The turret of a hanging welding robot turns on the first axis and carries the shoulder.

Datum: J1 axis and its bearing's face (z = 0); x forward, "out" toward the arm.
- J1 bearing: bore 90, twelve M8 on Ø112, Ø6 pin at radius 56, 75° from the front on the side away from the arm. Seal ring: bore 130, 21 long, from z = 1. Cable way Ø74; the O-ring of the tube below it seals on the spigot's end, z = -12.
- Shoulder axis: x = 75, z = 182. Reducer: Ø130, face 66 out, nine M10 on Ø86, Ø8 pin 56 behind the axis. Motor behind it: face 38 out, pilot 110, four M8 on Ø145; 200 long.
- Motor cover: M6 at (68, -110), (0, -110), (20, 93), (-126, 50) from the shoulder axis.
- Shoulder stop: Ø30 pin, 42 deep, at (-19, -105) from that axis, face 62 out. In a crash it takes 57 kN, 28 mm above its face.
- A fixed J1 stop reaches in to radius 103, z = 21 to 46.
- Cable holders: two M8 at x = -140, z = 68, one 28 out and one 22 to the other side.
- Reducer's grease: drilled from the front to the motor shaft's bore, 14 below the shoulder axis and 47 out, with an M8 plug.
- Eye bolt: M10 on top, x = 75, z = 284, 44 out.
- Shoulder torque 1,500 N m peak. 800 a year.

The crash load picks the material. 57 kN at 28 mm above a socket 42 deep presses on its mouth with about 57,000 / (30 × 42) × (4 + 6 × 28/42) = 360 MPa. Cast aluminium yields near 200 MPa. Ductile iron may take a slight set there, which I accept in a crash.

It is sand cast, parted on the middle plane, with cores for the motor pocket and the cable way, then milled from four sides.

The shape is an upright wall on a round disc. The wall is about 60 mm deep, but pocketed round the motor, so 28 mm of iron stays between motor and reducer. The reducer's screws go in from the motor's side and are covered by it, so the arm is mounted first and the motor after. Both pilots share one axis and fit closely, to keep the input gear true.

Below, a spigot enters the bearing and a shoulder 22 mm up stops the seal ring. A lug 16 mm wide, out to radius 118, meets the J1 stop. A shelf at the rear carries the cable holders.

The part in build123d (millimetres):

```python
"""Turret, drawn upright though the robot hangs. Here z counts from the robot's foot: the bearing's face, the brief's z = 0, lies at 268. Out is toward -y."""

import math
from functools import cache
from typing import NamedTuple
from build123d import *

PITCH = {3: 0.5, 4: 0.7, 5: 0.8, 6: 1, 8: 1.25, 10: 1.5, 12: 1.75, 16: 2, 28: 1}  # ISO 261: coarse, and fine for M28
CLEAR = {3: 3.4, 4: 4.5, 5: 5.5, 6: 6.6, 8: 9, 10: 11, 12: 13.5, 16: 18}  # ISO 273
SINK = {3: 6, 4: 8, 5: 10, 6: 11, 8: 15, 10: 18, 12: 20, 16: 34}
LEAD_IN = 0.5
PLAY = 0.04
STOCK = 3
DRAFT = 1.5
PRESS = 0.08
RAMP_LENGTH, RAMP_ANGLE = 2, 20  # ISO 3601, DIN 3760: an O-ring's way into its bore, and a lip's way onto its track
WAYS = {"+X": (0, 90, 0), "-X": (0, -90, 0), "+Y": (-90, 0, 0), "-Y": (90, 0, 0), "+Z": (0, 0, 0), "-Z": (180, 0, 0)}
FLIP = Rot(180, 0, 0)


def facing(way, x=0, y=0, z=0):
    """A place on a face that looks along way."""
    return Pos(x, y, z) * Rot(*WAYS[way])


def side(out, x=0, z=0):
    """A place that looks toward the lower arm's side."""
    return facing("-Y", x, -out, z)


def up(height):
    return Pos(0, 0, height)


def polar(radius, angle):
    return radius * math.cos(math.radians(angle)), radius * math.sin(math.radians(angle))


def spots(place, points):
    return [place * Pos(p[0], p[1]) for p in points]


def bolt_circle(place, d, count, start=0):
    return spots(place, [polar(d / 2, start + 360 * k / count) for k in range(count)])


def corners(x0, y0, x1, y1, radius=0):
    return [(x0, y0, radius), (x1, y0, radius), (x1, y1, radius), (x0, y1, radius)]


def square(width, radius=0):
    return corners(-width / 2, -width / 2, width / 2, width / 2, radius)


class Holes(NamedTuple):
    """Like holes, each going down from its place. sink: diameter and height of a counterbore above the place; point: the drill's cone, in diameters."""
    places: list
    d: float
    depth: float
    kind: str = "drilled"
    blind: bool = False
    sink: tuple = ()
    point: float = 0.18

    @property
    def drill(self):
        return {"drilled": self.d, "reamed": round(self.d - 0.2, 1)}.get(self.kind) or self.d - PITCH[self.d]

    @property
    def drill_depth(self):
        return self.depth + (2 * PITCH[self.d] if self.kind == "tapped" else 1)


class Bore(NamedTuple):
    """A round seat going down from its place, opened from a cored hole. It is finished to size if it has a lead-in, or is fine."""
    place: Location
    d: float
    depth: float
    cored: float = 0
    lead_in: float = 0
    fine: bool = False


class Ramp(NamedTuple):
    """The slim cone at the mouth of a bore that an O-ring enters."""
    place: Location
    d: float


class Land(NamedTuple):
    """A round face at its place, cleared of the stock above it. With a spigot, inner is the spigot's diameter."""
    place: Location
    inner: float
    outer: float
    stock: float
    spigot: float = 0


class Flat(NamedTuple):
    """An oblong face or pocket floor at its place, cleared of the stock above it."""
    place: Location
    x0: float
    y0: float
    x1: float
    y1: float
    stock: float
    radius: float = 11


class BackFace(NamedTuple):
    """A seat that looks away from its place's z axis, and is faced through the bore in its middle."""
    place: Location
    d: float
    stock: float


class Hood(NamedTuple):
    """A cast cover: rim and crown outlines, depth, edge radius, wall, and screws (x, y, the way their flute opens).
    nose: where the crown begins to fall, by how many degrees, and where the cover ends open."""
    rim: list
    crown: list
    depth: float
    edge: float
    wall: float
    screws: list
    screw: int
    nose: tuple = ()


class Motor(NamedTuple):
    frame: float
    length: float
    flange: float
    pilot: float
    circle: float
    screw: int
    shaft: float
    reach: float
    seat: float
    sockets: str
    power_extra: float = 0  # by which its power socket is wider than its encoder socket

    @property
    def tip(self):
        """From the flange to the end of the shaft."""
        return self.reach - END_GAP


class Reducer(NamedTuple):
    carrier: float
    case: float
    flange: float
    length: float
    flange_from: float
    flange_to: float
    case_circle: float
    case_screw: int
    carrier_circle: float
    carrier_screw: int
    motor: Motor

    @property
    def neck(self):
        """The bore that the case's O-ring seals; it is smaller than the pilot, so that the ring passes the grease outlet untouched."""
        return self.case - 6

    @property
    def input_end(self):
        """From the carrier's face to the head of the screw that draws the input gear onto the motor's shoulder."""
        return INPUT_FROM + self.motor.seat + INPUT_GRIP


def clearance(places, size, depth, sunk=0):
    return Holes(places, CLEAR[size], depth, sink=(SINK[size], sunk) if sunk else ())


def tapped(places, size, depth, blind=True, sink=()):
    return Holes(places, size, depth, "tapped", blind, sink)


def reamed(places, d, depth, blind=True):
    return Holes(places, d, depth, "reamed", blind)


def grease_way(place, length, blind=False):
    """A drilling into a gear room, tapped at its mouth for a flush plug."""
    return [Holes([place], FLUSH_PLUG - PITCH[FLUSH_PLUG], length, blind=blind, point=0.3), tapped([place], FLUSH_PLUG, PLUG_SUNK + FLUSH_PLUG + 2, False)]


def zero_marks(*places):
    """Holes for the pins of a mastering gauge. A joint has one in each link, and they lie in line at its zero"""
    return Holes(places, 3, 3, blind=True, point=0.3)


def carrier_pin(unit):
    """Where the pin that clocks a reducer's carrier stands on its face"""
    return Pos(CARRIER_PIN_INSET - unit.carrier / 2, 0)


def stop_socket(place, depth, wall):
    """The fitted socket of a stop pin, and the hole through which a bent one is driven out"""
    return {"stop face": Land(place, 0, STOP_SHANK + 2, 8), "stop socket": Bore(place, STOP_SHANK, depth, fine=True), "drift hole": Holes([place * up(-depth)], 10, wall - depth)}


SHOULDER_X = 75
SHOULDER_Z = 450
J2_MOTOR = Motor(130, 200, 12, 110, 145, 8, 22, 55, 25, "front", 10)  # with an M23 power socket
J2_REDUCER = Reducer(130, 146, 176, 70, 38, 54, 161, 8, 86, 10, J2_MOTOR)
CARRIER_SCREWS = 9
CARRIER_PIN = (8, 20, 10)
CARRIER_PIN_INSET = 9
END_GAP = 0.5
INPUT_FROM, INPUT_GRIP, CENTRING = 2, 40, 0.02  # an input gear hangs on its motor alone, so both pilots round it have little play
J1_BEARING = (90, 210, 25)
J1_NECK = 130
FLUSH_PLUG = 8
PLUG_SUNK = 3
STOP_SHANK = 30
J1_BEARING_Z = 243
J1_INNER_SCREWS = (112, 12)
J1_PIN_AT = Rot(0, 0, 75) * Pos(J1_INNER_SCREWS[0] / 2, 0)
J1_PIN = (6, 40, 32)
J1_PASSAGE = 74
TURRET_SPIGOT, TURRET_DISC = (137, 252, 300), [(0, 285), (200, 285), (200, 314), (170, 326), (0, 326)]
TURRET_CORE = (J1_PASSAGE - 10, 200, 330)
TURRET_OUTLINE = [(-80, 321, 24), (180, 321, 24), (180, 556, 102), (-80, 556, 112)]
TURRET_FACE, TURRET_BOSS, J2_MOTOR_SEAT, J2_CARRIER_SEAT, SHELF_TOP = 64, 70, 38, 66, 336
TURRET_POCKET = [(-95, 341, 0), (34, 341, 8), (40, 369, 10), (160, 369, 16), (160, 536, 74), (-4, 536, 50), (-24, 425, 16), (-95, 425, 0)]
SHELF_OUTLINE = [(-172, 323, 3), (-94, 320, 8), (-78, 308, 0), (-48, 308, 0), (-48, SHELF_TOP + 4, 8), (-172, SHELF_TOP + 4, 3)]
LEDGE_OUTLINE, LEDGE_FACE = [(74, 327, 4), (144, 327, 6), (144, 364, 6), (128, 364, 10), (112, 357, 10), (74, 357, 4)], 80
J2_AXIS = side(0, SHOULDER_X, SHOULDER_Z)
ZERO_PAD, REAR_PAD = J2_AXIS * Rot(0, 0, -37) * Pos(100, 0), J2_AXIS * Rot(0, 0, -151) * Pos(110, 0)
J2_HOOD = Hood([(-153, -104, 110), (103, -104, 100), (103, 120, 24), (-153, 120, 24)], [(-108, -88, 76), (90, -88, 70), (90, 108, 40), (-108, 108, 40)],
               195, 30, 4.5, [(68, 110, 90), (20, -93, -78), (-126, -50, -148), (0, 110, 90)], 6)
J2_HOOD_PLACE = facing("+Y", SHOULDER_X, -STOCK, SHOULDER_Z)
J2_STOP_OUT = TURRET_FACE - 2
J2_STOP_SUNK = 42
J2_STOP_PLACE = J2_AXIS * Pos(*polar(107, -100), J2_STOP_OUT)
EYE_PLACE = Pos(SHOULDER_X, -44, 552)
TURRET_HOLDERS = [Pos(-140, y, SHELF_TOP) for y in (22, -28)]
TURRET_SHOULDER, J1_STOP_LUG, J1_STOP_LUG_WIDTH = 290, corners(-118, 292, -88, 328, 2), 16
TURRET_CUTS = {
    "spigot face": Land(facing("-Z", z=256), 60, 144, 5),
    "bearing spigot": Land(facing("-Z", z=J1_BEARING_Z + J1_BEARING[2]), J1_BEARING[0] - PLAY, 144, 12, 12),
    "wear ring seat": Land(facing("-Z", z=TURRET_SHOULDER), J1_NECK + PRESS, 208, 22, 22),
    "cable passage": Bore(facing("-Z", z=256), J1_PASSAGE, 88, 62, 1),
    "J1 threads": tapped(bolt_circle(facing("-Z", z=J1_BEARING_Z + J1_BEARING[2]), *J1_INNER_SCREWS), 8, 17),
    "J1 pin hole": reamed([J1_PIN_AT * facing("-Z", z=J1_BEARING_Z + J1_BEARING[2])], J1_PIN[0], J1_PIN[1] - J1_PIN[2] + 0.5),
    "boss face": Land(J2_AXIS * up(TURRET_BOSS), 110, 186, STOCK + 1),
    "reducer pilot": Bore(J2_AXIS * up(TURRET_BOSS + STOCK), J2_REDUCER.carrier + CENTRING, TURRET_BOSS + STOCK - J2_CARRIER_SEAT),
    "shaft way": Bore(J2_AXIS * up(J2_CARRIER_SEAT), 44, 33),
    "reducer pin hole": reamed([J2_AXIS * up(J2_CARRIER_SEAT) * carrier_pin(J2_REDUCER)], CARRIER_PIN[0], CARRIER_PIN[2]),
    **stop_socket(J2_STOP_PLACE, J2_STOP_SUNK, J2_STOP_OUT - STOCK),
    "ledge slot": Flat(side(LEDGE_FACE - 10), 82, 338, 128, 349, 12, 5.4),
    "equipment thread": tapped([side(TURRET_FACE - 1, 157, 352)], 5, 10, sink=(8, 3)),
    "cover face": Flat(J2_HOOD_PLACE, -170, -120, 120, 109, STOCK + 1),
    "cover face by the disc": Flat(J2_HOOD_PLACE, -120, 80, 120, 122, STOCK + 1),
    "cover threads": tapped(spots(J2_HOOD_PLACE, J2_HOOD.screws), J2_HOOD.screw, 12),
    "reducer screw holes": clearance([p * FLIP for p in bolt_circle(J2_AXIS * up(52), J2_REDUCER.carrier_circle, CARRIER_SCREWS)], J2_REDUCER.carrier_screw, 14, 11),
    "motor seat": Land(J2_AXIS * up(J2_MOTOR_SEAT) * FLIP, 0, 168, J2_MOTOR_SEAT - STOCK),
    "motor pilot": Bore(J2_AXIS * up(J2_MOTOR_SEAT) * FLIP, J2_MOTOR.pilot + CENTRING, 3, 40, LEAD_IN),
    "motor threads": tapped(bolt_circle(J2_AXIS * up(J2_MOTOR_SEAT) * FLIP, J2_MOTOR.circle, 4, 45), J2_MOTOR.screw, 15),
    "holder threads": tapped(TURRET_HOLDERS, 8, 14, False, (24, 5)),
    "eye bolt thread": tapped([EYE_PLACE], 10, 19, sink=(28, 5)),
}
J2_INLET, J2_MARK = J2_AXIS * facing("+X", 104, -13.8, 47), Rot(0, 0, -37)  # grease goes through the reducer and leaves by the arm
TURRET_DRILLINGS = [*grease_way(J2_INLET, 92), zero_marks(facing("+Y", 0, 100.5, 302), J2_AXIS * J2_MARK * Pos(100, 0, TURRET_FACE + 5.5))]


def outline(points, place=up(0)):
    """A face from corners (x, y, radius)."""
    face = Face(Wire.make_polygon([(x, y, 0) for x, y, _ in points]))
    for x, y, radius in points:
        if radius:
            face = face.fillet_2d(radius, [face.vertices().sort_by_distance((x, y, 0))[0]])
    return place * (face if face.normal_at().Z > 0 else -face)


def disc(d, place=up(0)):
    return place * Face(Wire.make_circle(d / 2))


def chamfered(profile):
    """The corners (radius, z, rounding) of a turned profile of (diameter, z, chamfer); a negative chamfer is a rounding."""
    points, result = [Vector(p[0] / 2, p[1]) for p in profile], []
    for k, (point, given) in enumerate(zip(points, profile)):
        near, edge = (points[k - 1], points[(k + 1) % len(points)]), sum(given[2:])
        result += [tuple(point + (n - point).normalized() * edge) for n in near] if edge > 0 else [(point.X, point.Y, -edge)]
    return result


def turn(profile, place=up(0), mode=Mode.ADD):
    """Revolves a profile about the z axis of a place."""
    return revolve(outline(chamfered(profile), place * side(0)), Axis.Z.located(place), mode=mode)


def rod(d, z0, z1, bore=0):
    return [(bore, z0), (d, z0), (d, z1), (bore, z1)]


def removed_by(cut):
    """The solids that a machined feature takes away."""
    if isinstance(cut, Flat):
        return [extrude(outline(corners(*cut[1:5], cut.radius), cut.place), cut.stock, mode=Mode.PRIVATE)]
    if isinstance(cut, BackFace):
        return [turn(rod(cut.d, -cut.stock, 0), cut.place, Mode.PRIVATE)]
    if isinstance(cut, Ramp):
        return [turn([(0, -RAMP_LENGTH), (cut.d, -RAMP_LENGTH), (cut.d + 2 * RAMP_LENGTH * math.tan(math.radians(RAMP_ANGLE)), 0), (0, 0)], cut.place, Mode.PRIVATE)]
    if isinstance(cut, Land):
        profile = rod(cut.outer, 0, cut.stock, cut.inner)
        if cut.spigot:
            profile[3:] = [(cut.inner - 2 * LEAD_IN, cut.spigot), (cut.inner, cut.spigot - LEAD_IN)]
        return [turn(profile, cut.place, Mode.PRIVATE)]
    if isinstance(cut, Bore):
        mouth = [(cut.d, -cut.lead_in), (cut.d + 2 * cut.lead_in, 0)] if cut.lead_in else [(cut.d, 0)]
        return [turn([(0, -cut.depth), (cut.d, -cut.depth), *mouth, (0, 0)], cut.place, Mode.PRIVATE)]
    end = [(0, -cut.depth - 0.5), (cut.d, -cut.depth - 0.5)]
    if cut.blind:
        end = [(0, -cut.drill_depth - cut.point * cut.drill), (cut.drill, -cut.drill_depth), (cut.drill, -cut.depth), (cut.d, -cut.depth)]
    mouth = [(cut.sink[0], 0), cut.sink, (0, cut.sink[1])] if cut.sink else [(0, 0)]
    return [turn([*end, (cut.d, 0), *mouth], place, Mode.PRIVATE) for place in cut.places]


def machine(*cuts):
    """Takes faces, bores and holes out of the piece that is being built."""
    if cuts:
        add([solid for cut in cuts for solid in removed_by(cut)], mode=Mode.SUBTRACT)


def boss(sketch, height, edge=0, taper=DRAFT, mode=Mode.ADD):
    """A drafted extrusion whose far edge is rounded."""
    solid = extrude(sketch, height, taper=taper, mode=Mode.PRIVATE).solid()
    if edge:
        far = solid.faces().sort_by(Axis(sketch.center(), sketch.normal_at() * height))[-1]
        solid = solid.fillet(edge, far.edges())
    add(solid, mode=mode)


def ridged(z0, z1, place, half=160):
    """A slab between two levels of a place, drafted both ways from a parting at the place's x = 0."""
    fall = half * math.tan(math.radians(DRAFT))
    section = [(0, z0, 0), (half, z0 + fall, 0), (half, z1 - fall, 0), (0, z1, 0), (-half, z1 - fall, 0), (-half, z0 + fall, 0)]
    return extrude(outline(section, place * side(0)), 2 * half, both=True, mode=Mode.PRIVATE)


@cache
def turret_body():
    with BuildPart() as body:
        boss(outline(TURRET_OUTLINE, side(0)), TURRET_FACE, 12)
        boss(outline(LEDGE_OUTLINE, side(TURRET_FACE - 14)), LEDGE_FACE - TURRET_FACE + 14, 2.5)
        boss(outline(square(22, 3), ZERO_PAD * up(TURRET_FACE - 12)), 17)
        boss(outline(corners(-11, -15, 11, 15, 4), REAR_PAD * up(TURRET_FACE - 1)), 10, 2, taper=5)
        boss(disc(180, J2_AXIS * up(TURRET_FACE - 1)), TURRET_BOSS + STOCK - TURRET_FACE + 1, taper=8)
        across = Rot(0, 0, 90)
        add(turn(rod(*TURRET_SPIGOT), mode=Mode.PRIVATE) & ridged(TURRET_SPIGOT[1] + 0.5, 320, across))
        add(turn(TURRET_DISC, mode=Mode.PRIVATE) & ridged(TURRET_DISC[0][1] + 0.5, TURRET_DISC[-1][1] - 1, across))
        boss(outline(corners(-70, 316, 70, 334, 4), side(0)), TURRET_FACE - 8)
        for way in (1, -1):
            boss(outline(SHELF_OUTLINE, side(0)), way * 52, taper=1)
            boss(outline(J1_STOP_LUG, side(0)), way * J1_STOP_LUG_WIDTH / 2)
    return body.part


@cache
def turret_room():
    with BuildPart() as room:
        boss(outline(TURRET_POCKET, side(0)), J2_MOTOR_SEAT - STOCK, taper=2)
        turn(rod(*TURRET_CORE))
    return room.part


with BuildPart() as turret:
    add(turret_body())
    add(turret_room(), mode=Mode.SUBTRACT)
    machine(*TURRET_CUTS.values())
    machine(*TURRET_DRILLINGS)

result = turret.part
```
